When a tracked machine turns on the spot, its rubber track slides sideways; this part keeps it in line between the rollers. The track has two rows of guide horns, 38 mm high, whose inner faces are 41 mm apart at the rollers' path and 54 mm at the tips. The part hangs between them from three welded feet, each 44 mm long and 12.7 mm thick, at its middle and 308 mm to each side; their lower edges lie 40 mm above the path. Rollers stand 154 and 462 mm to each side of the middle, and their wheels touch the horns after 7.5 mm of side slip, which should not happen first. Horns may push with 4.9 kN anywhere along it, amid sand and mud. Make 400 a year.

Horns rub along this rail with grit between, so I choose 450 HB wear plate, cut by laser and preheated before the feet are welded on.

At 15.88 mm thick, its underside lies 24 mm above the path. The horns overlap it by 14 mm, while the path has room to rise over stones. At its underside the horns are 49.2 mm apart, and a width of 36 mm leaves (49.2 - 36) / 2 = 6.6 mm a side to a sharp edge and 6.9 mm to the rounded one, so a horn meets the rail before it meets a wheel.

The rail is 924 mm long and ends under the outermost rollers, which hold the track down there. Over the last 60 mm it narrows from 36 to 16 mm, so that an arriving horn is led in and does not strike a square end. All corners of this outline are rounded to 6 mm.

The horns stand wider apart at their tips, so they bear on just the lower edges, along the tapered ends too, and sharp ones would cut their rubber. I therefore have these edges ground to a radius of 2 mm all round the underside before the feet are welded on. That opens the gap from 6.6 to 6.9 mm a side, still less than the wheels' 7.5 mm.

The worst push is at a tip: 4.9 kN × 132 mm to the outer foot's edge, over 3,400 mm³ with the lower edges rounded, is 190 MPa.

The model, in build123d:

```python
"""Guide bar. A rail between the horns; its pointed ends lie under the end rollers, which hold the track down there.
z = 0 is its underside, 24 mm above the rollers' path."""

from build123d import *

FIRST_ROLLER_Y, ROLLER_STEP, ROLLERS_A_SIDE = 250, 308, 4
THICK = 15.88
CAP_R = 6
GUIDE_W = 36
GUIDE_NOSE = 60
GUIDE_TIP_W = 16
GUIDE_EDGE_R = 2  # the horns bear on the lower edges
ROLLER_YS = [FIRST_ROLLER_Y + k * ROLLER_STEP for k in range(ROLLERS_A_SIDE)]


def mirrored(points):
    return [(r, -z) for r, z in points]


end = (ROLLER_YS[-1] - ROLLER_YS[0]) / 2
edge = [(-end, GUIDE_TIP_W / 2), (GUIDE_NOSE - end, GUIDE_W / 2), (end - GUIDE_NOSE, GUIDE_W / 2), (end, GUIDE_TIP_W / 2)]
with BuildPart() as part:
    with BuildSketch() as outline:
        Polygon(*mirrored(edge), *edge[::-1], align=None)
        fillet(outline.vertices(), CAP_R)
    extrude(amount=THICK)
    fillet(part.edges().group_by(Axis.Z)[0], GUIDE_EDGE_R)

result = part.part
```
